This part is the mould wall of a hand press for burger patties. It stands on a cutting board while a disc pushes meat down inside it. Heights are from the board, radii from the vertical axis.

- Patty diameter 95 to 105 mm.
- The pressing disc is 99 mm across and travels the full height. It can wander 0.48 mm sideways at the bottom, and assembly errors can add 0.2 mm. It must never touch the wall.
- A flat steel bridge, 25 mm wide, lies across the top with its underside at 45 mm. Its ends finish at radius 51 mm, and the ring must not stand out beyond them.
- Meat pressure from a 200 N push, about 0.026 MPa.
- Bare hands, meat, salt and dishwasher detergent; no slots that hold meat.
- 50,000 a year.

The disc needs 0.68 mm of radial room, so the bore must be at least 100.36 mm. The bridge limits the outside to 102 mm. That leaves a wall of about 0.8 mm, and I take exactly that: bore 100.4 mm, gap 0.7 mm. A 1 mm wall would cut the gap to 0.5 mm and the disc could rub.

Strength isn't the issue. Hoop stress is 0.026 × 50.6/0.8, under 2 MPa. The thin wall matters more in the lathe, where it needs soft jaws.

I cut the ring from welded 304 stainless tube with the seam dressed, face it to 45 mm and brush it. Stainless stands the dishwasher bare. Both rims are plain and square, so the lower one sits flat on the board and the upper one carries the bridge. All four edges are broken by 0.2 mm for the hands. There are no beads or steps to catch meat.

CAD program (CadQuery, mm):

```python
"""Ring."""

import cadquery as cq

RING_D = 102
RING_H = 45
RING_WALL = 0.8
RIM_BREAK = 0.2

result = (
    cq.Workplane("XY")
    .circle(RING_D / 2)
    .circle(RING_D / 2 - RING_WALL)
    .extrude(RING_H)
    .edges("%CIRCLE")
    .chamfer(RIM_BREAK)
)
```
